A 12 kg robotic mower needs a carrier behind its body for two guard pads, which keep the drive wheels off walls when it reverses; 20,000 are needed a year, for wet grass and sun. Measured back from the wheel axle, sideways from the centreline and down from the faces of five bosses under the body, the bosses (3.2 mm pilot holes) lie at 92.5 mm back and 0 and ±50 sideways, and at 52 back and ±93.5 sideways, the body ends 84 back and 85 to each side, and each pad is held by two 4 mm screws at 143 back, 147 and 205 sideways and 32 down. One pad may take the drive's whole push of 113 N, as low as 54 mm down, and the wheels, 174 to 229 mm out, reach 115 mm back.

The push comes far outside and below the screws, so the bracket must resist both twisting and tipping. I mould it in PP-GF30, which is stiff and doesn't mind water.

A 3 mm roof lies against the rear bosses. Under it a cross beam, 3.4 mm thick and up to 56 mm deep with the roof, runs from side to side. Each arm continues it with a front and a back wall, which work as a pair when a pad is pushed. If the pair ended 172 mm out, the outer pad screw would hang on the back wall and a 7 mm strip of roof alone: their section modulus is about 34 mm³, so the whole push at that screw would give 113 × 33 / 34 = 110 MPa, where PP-GF30 breaks near 80. So the roof there reaches forward to 121 mm back, still 6 mm clear of the wheel, and the front wall bends 169 mm out and runs on under its edge to the arm's end, tied to the back wall by 2 mm diagonal ribs. Together they have a section modulus of about 360 mm³, and the same push bends them with 113 × 36 / 360 = 11 MPa. Eight 3 mm fins brace the roof behind the beam.

An ear runs forward along each side of the body to the second row of bosses. The rows are 40.5 mm apart, so tipping puts 113 × 54 / 40.5 = 151 N on a row; with one row alone the roof would have to hold that moment by prying.

Everything hangs from the roof and draws downward. Only the four pad bosses point backward, and one slide forms them.

CAD program (CadQuery, mm):

```python
"""Rear bracket. x runs forward from the wheel axle, y left from the centreline, z up; the faces of the body's bosses lie at z = 128."""

import math
import cadquery as cq

WALL = 3
DRAFT, PIN_DRAFT = 1, 0.6
BOSS = 8
PILOT = 3.2
CLEAR = 4.5
PAD_Y = 176


def tan(degrees):
    return math.tan(math.radians(degrees))


def both(half):
    """The corners of the left side, front to rear, and those of the right side after them."""
    return [*half, *[(x, -y) for x, y in reversed(half)]]


def outline(corners, inset, z):
    """The corners (x, y) at height z, with the edges between them moved in by inset."""
    if sum(a[0] * b[1] - a[1] * b[0] for a, b in zip(corners, [*corners[1:], corners[0]])) < 0:
        corners = corners[::-1]
    points, moved = [cq.Vector(x, y, z) for x, y in corners], []
    for k, point in enumerate(points):
        come, go = (point - points[k - 1]).normalized(), (points[(k + 1) % len(points)] - point).normalized()
        inward = cq.Vector(-come.y - go.y, come.x + go.x, 0)
        moved.append(point + inward * (inset / (1 + come.dot(go))))
    return moved


def block(corners, z0, z1, draft=PIN_DRAFT, inset=0):
    """The outline at z0, carried up or down to z1 and narrowing by the draft."""
    start = outline(corners, inset, z0)
    end = outline(corners, inset + abs(z1 - z0) * tan(draft), z1)
    sides = [[start[k - 1], start[k], end[k], end[k - 1]] for k in range(len(start))]
    faces = [cq.Face.makeFromWires(cq.Wire.makePolygon(points, close=True)) for points in (start, end, *sides)]
    return cq.Solid.makeSolid(cq.Shell.makeShell(faces))


def peg(at, d, high, direction):
    """A boss or core pin, d across at its root and narrowing along the direction."""
    return cq.Solid.makeCone(d / 2, d / 2 - high * tan(PIN_DRAFT), high, cq.Vector(*at), cq.Vector(*direction))


def pilot(at, d, high, direction):
    """A cored hole for a thread-forming screw, d across at half its depth."""
    return peg(at, d + high * tan(PIN_DRAFT), high, direction)


def rib(a, b, thick, z0, z1):
    """A wall from a to b, rooted at z0."""
    a, b = cq.Vector(*a), cq.Vector(*b)
    side = cq.Vector(a.y - b.y, b.x - a.x, 0).normalized() * (thick / 2)
    return block([(p.x, p.y) for p in (a - side, b - side, b + side, a + side)], z0, z1)


def across(corners, y0, y1):
    """A side profile (x, z), extruded from y0 to y1."""
    return cq.Workplane("XZ", origin=(0, y0, 0)).polyline(corners).close().extrude(y0 - y1)


def pairs(*points):
    return [(x, side * y) for x, y in points for side in (1, -1)]


def group(solids):
    return cq.Workplane().newObject(solids)


BRACKET_X, BRACKET_TOP, BRACKET_FOOT, PAD_SEAT = -103, 128, 72, -143
EAR_AT, EAR_Y, EAR_FOOT = (-52, 93.5), (87.2, 98.3), 98  # its wall and its edge
BRACKET_SCREWS = [*[(-92.5, y) for y in (-50, 0, 50)], *pairs(EAR_AT)]
PAD_SCREW_Y, PAD_SCREW_Z = 29, 96
BRACKET_ROOF, BRACKET_SOLE = [(84, BRACKET_TOP), (102, 112), (230, 112)], [(230, 89), (176, 89), (132, 84), (84, BRACKET_FOOT)]
BRACKET_FRONT = [(-85, 88), (-85, 138), (-104, 161), (-121, 169), (-121, 212)]  # passes 6 mm behind the wheel
BRACKET_BACK = [(-133, 212), (-133, 136), (-119, 128), (-121, 84), (-129, 79)]
FINS = (-76, -56, -34, -11, 11, 34, 56, 76)
PAD_SCREWS = [(side * PAD_Y + y, PAD_SCREW_Z) for side in (-1, 1) for y in (-PAD_SCREW_Y, PAD_SCREW_Y)]


def lengthwise(half, x0=-170, x1=-60):
    """An end view, given by the corners (y, z) of its left half, extruded from x0 to x1."""
    corners = [*half, *[(-y, z) for y, z in reversed(half)]]
    return cq.Workplane("YZ", origin=(x0, 0, 0)).polyline(corners).close().extrude(x1 - x0)


def bracket_roof(inset=0):
    return lengthwise([*[(y, z - inset) for y, z in BRACKET_ROOF], (230, 40)])


def wall(path):
    high = BRACKET_TOP - BRACKET_FOOT + 1
    return [
        *[rib(a, b, 3.4, BRACKET_TOP, BRACKET_FOOT - 1) for a, b in zip(path, path[1:])],
        *[peg((x, y, BRACKET_TOP), 3.9, high, (0, 0, -1)) for x, y in path[1:-1]],
    ]


(back, end), (_, root), *_ = BRACKET_BACK

part = (
    cq.Workplane(obj=block(both([*BRACKET_FRONT, *BRACKET_BACK]), BRACKET_TOP + 1, 100, PIN_DRAFT, -0.3))
    .intersect(bracket_roof())
    .cut(bracket_roof(WALL))
)

# walls under the roof: the cross beam, the arms' front and back, and the diagonals that tie these together as far as the outer pad screw
ties = [(BRACKET_FRONT[-1][0] - 2.4 if k % 2 else back + 1.7, PAD_Y + PAD_SCREW_Y - 12 * k) for k in range(5)]
arm = [
    *wall([(BRACKET_X, 98), (-87.5, 112)]),
    *wall([(x - 2.4, y) for x, y in [(-85, 110), *BRACKET_FRONT[1:]]]),
    *wall([(BRACKET_X, 98), (-117.5, 127), (back + 2, root + 2)]),
    *wall([(back + 1.7, root + 1), (back + 1.7, end - 0.5)]),
    *[rib(a, b, 2.4, BRACKET_TOP, BRACKET_FOOT - 1) for a, b in zip(ties, ties[1:])],
]
beam = wall([(BRACKET_X, -100), (BRACKET_X, 100)])[0]
walls = cq.Workplane(obj=beam.fuse(*arm, *[s.mirror("XZ") for s in arm]))
part = part.union(walls.intersect(lengthwise([*[(y, z - 1) for y, z in BRACKET_ROOF], *BRACKET_SOLE])))

# an ear on each side of the body, for the second row of screws
(wall_y, edge_y), tip, front = EAR_Y, EAR_AT[0] + 6, BRACKET_FRONT[0][0]
side = across(
    [
        (BRACKET_X, BRACKET_TOP - 4),
        (front - 2, BRACKET_TOP - 4),
        (front, BRACKET_TOP),
        (tip, BRACKET_TOP),
        (tip, BRACKET_TOP - 6),
        (front, EAR_FOOT),
        (BRACKET_X, EAR_FOOT),
    ],
    80,
    95,
)
shelf = (
    cq.Sketch()
    .polygon([(front + 1, wall_y), (tip, wall_y), (tip, edge_y), (front + 22, edge_y), (front + 1, wall_y)])
    .vertices(">(1,1,0)")
    .fillet(5)
    .reset()
    .vertices(">(-1,4,0)")
    .fillet(8)
    .reset()
)
ear = (
    cq.Workplane(obj=rib((BRACKET_X, wall_y), (tip, wall_y), 3.4, BRACKET_TOP, EAR_FOOT))
    .intersect(side)
    .union(cq.Workplane(origin=(0, 0, BRACKET_TOP - WALL)).placeSketch(shelf).extrude(WALL, taper=DRAFT))
)
part = part.union(ear).union(ear.mirror("XZ"))

# the fins between the arms, the pad bosses and the screw holes
fin = across([(BRACKET_X + 1, 74), (BRACKET_X + 1, 127), (-128.5, 127), (-128, 117), (-120, 96), (-108, 74)], -90, 90)
fins = [rib((BRACKET_X + 1, y), (-135, y), 3, BRACKET_TOP, BRACKET_FOOT) for y in FINS]
part = part.union(cq.Workplane(obj=cq.Compound.makeCompound(fins)).intersect(fin))
part = part.union(group([peg((back + 2, y, z), BOSS + 0.4, back + 2 - PAD_SEAT, (-1, 0, 0)) for y, z in PAD_SCREWS]))
part = part.cut(cq.Workplane(origin=(0, 0, BRACKET_TOP)).pushPoints(BRACKET_SCREWS).circle(CLEAR / 2).extrude(-WALL))
part = part.cut(group([pilot((PAD_SEAT, y, z), PILOT, back + 1.5 - PAD_SEAT, (1, 0, 0)) for y, z in PAD_SCREWS]))

result = part
```
